This is the inner frame of the robot's ball-shaped head. It joins the two plastic halves, carries a decorative hoop and stands on the head's foot.

Datum: the ball's centre. The ring lies in the upright plane through both ears, where the halves meet. Angles run from the left ear over the crown.

- Halves: inside radius 202 mm; M3 screws 9 mm in front of and behind the seam, at -40, 45, 135 and 220 degrees.
- Hoop posts at 0, 90 and 180 degrees: 12 mm feet at 201.3 mm radius, with M6 threads.
- Foot: a flat disc, its top 169.5 mm below the centre; M4 threads 56 and 74 mm to each side. Its hub has a 22 mm radius.

Someone may push the head with 60 N; the halves share that load, and separate props take pushes from front and back. Dry inside. Twelve a year.

One strip can do all three jobs if it follows the seam and then turns in to stand on the foot. I laser-cut it from 5052-H32, which folds well, bend both ends and roll the middle.

The strip is 30 mm wide, so screws 9 mm from the seam keep 4.5 mm of metal to the edge. At 3 mm thick it gives an M3 thread six turns, so the eight shell screws need no nuts that nobody could reach in a closed head.

The outside radius is 201.3 mm. That seats the posts, but it leaves 0.7 mm for the spread of the plastic halves only at the seam. The ball curves inward from there, so the strip's edges have just 0.14 mm, and a half that comes out smaller rides on them. Before the strip is made, its outside radius must come down to 200.7 mm and the posts' feet grow 0.6 mm longer to meet it; the edges then have 0.7 mm too. The folded ends lie flat on the foot and stop 46 mm from the axis, well clear of the hub. Two 4.5 mm holes in each keep them from turning.

Under a sideways push the strip alone would come close to yielding. It relies on the halves screwed to it, and the two together are still to be tested.

The part in CadQuery (millimetres):

```python
"""Head ring. A rolled strip behind the seam of the head's halves; its ends lie on the foot."""

import math
import cadquery as cq

CLEAR = {2: 2.4, 3: 3.4, 4: 4.5, 5: 5.5, 6: 6.6, 8: 9, 10: 11}  # clearance holes
BAND_R, BAND_W, BAND_T, BAND_BEND, BAND_FLAT, BAND_END, BAND_SCREWS_X = 201.3, 30, 3, 6, 5, 46, (56, 74)  # head ring
SHELL_SCREW_Y = 9
SHELL_SCREW_ANGLES = (-40, 45, 135, 220)
FOOT_T = 10
FOOT_DROP = 179.5
HOOP_POST_ANGLES = (0, 180, 90)


def sin(angle):
    return math.sin(math.radians(angle))


def cos(angle):
    return math.cos(math.radians(angle))


def on_hoop(angle, r, y=0):
    """Round the head from the left ear over the crown: z points outward."""
    return cq.Workplane(cq.Plane((r * cos(angle), y, r * sin(angle)), (0, 1, 0), (cos(angle), 0, sin(angle))))


BAND_SCREWS = [(s * x, 0) for s in (1, -1) for x in BAND_SCREWS_X]

floor, bend = FOOT_T - FOOT_DROP, BAND_BEND + BAND_T
turn = math.degrees(math.atan2(BAND_FLAT, BAND_R - bend) + math.acos((-floor - bend) / math.hypot(BAND_FLAT, BAND_R - bend)))
out, along = cq.Vector(sin(turn), -cos(turn)), cq.Vector(-cos(turn), -sin(turn))
centre = out * (BAND_R - bend) + along * BAND_FLAT
half_out = cq.Vector(sin(turn / 2), -cos(turn / 2))


def side(less):
    """One face of the strip: end of the hoop, then start, middle and end of the bend."""
    a, b = out * (BAND_R - less), centre + out * (bend - less)
    m, c = centre + half_out * (bend - less), cq.Vector(centre.x, floor + less)
    return [(p.x, p.y) for p in (a, b, m, c)]


def flip(p):
    return (-p[0], p[1])


a, b, m, c = side(0)
a_in, b_in, m_in, c_in = side(BAND_T)

band = (
    cq.Workplane("XZ", origin=(0, BAND_W / 2, 0))
    .moveTo(BAND_END, floor)
    .lineTo(*c)
    .threePointArc(m, b)
    .lineTo(*a)
    .threePointArc((0, BAND_R), flip(a))
    .lineTo(*flip(b))
    .threePointArc(flip(m), flip(c))
    .lineTo(-BAND_END, floor)
    .lineTo(-BAND_END, floor + BAND_T)
    .lineTo(*flip(c_in))
    .threePointArc(flip(m_in), flip(b_in))
    .lineTo(*flip(a_in))
    .threePointArc((0, BAND_R - BAND_T), a_in)
    .lineTo(*b_in)
    .threePointArc(m_in, c_in)
    .lineTo(BAND_END, floor + BAND_T)
    .close()
    .extrude(BAND_W)
)
for angle in HOOP_POST_ANGLES:
    band = band.cut(on_hoop(angle, BAND_R - 2 * BAND_T).circle(CLEAR[6] / 2).extrude(4 * BAND_T))
for s in (-1, 1):
    for angle in SHELL_SCREW_ANGLES:
        band = band.cut(on_hoop(angle, BAND_R - 2 * BAND_T, s * SHELL_SCREW_Y).circle(3 / 2).extrude(4 * BAND_T))
band = band.cut(
    cq.Workplane("XY", origin=(0, 0, floor)).pushPoints(BAND_SCREWS).circle(CLEAR[4] / 2).extrude(BAND_T)
)

result = band
```
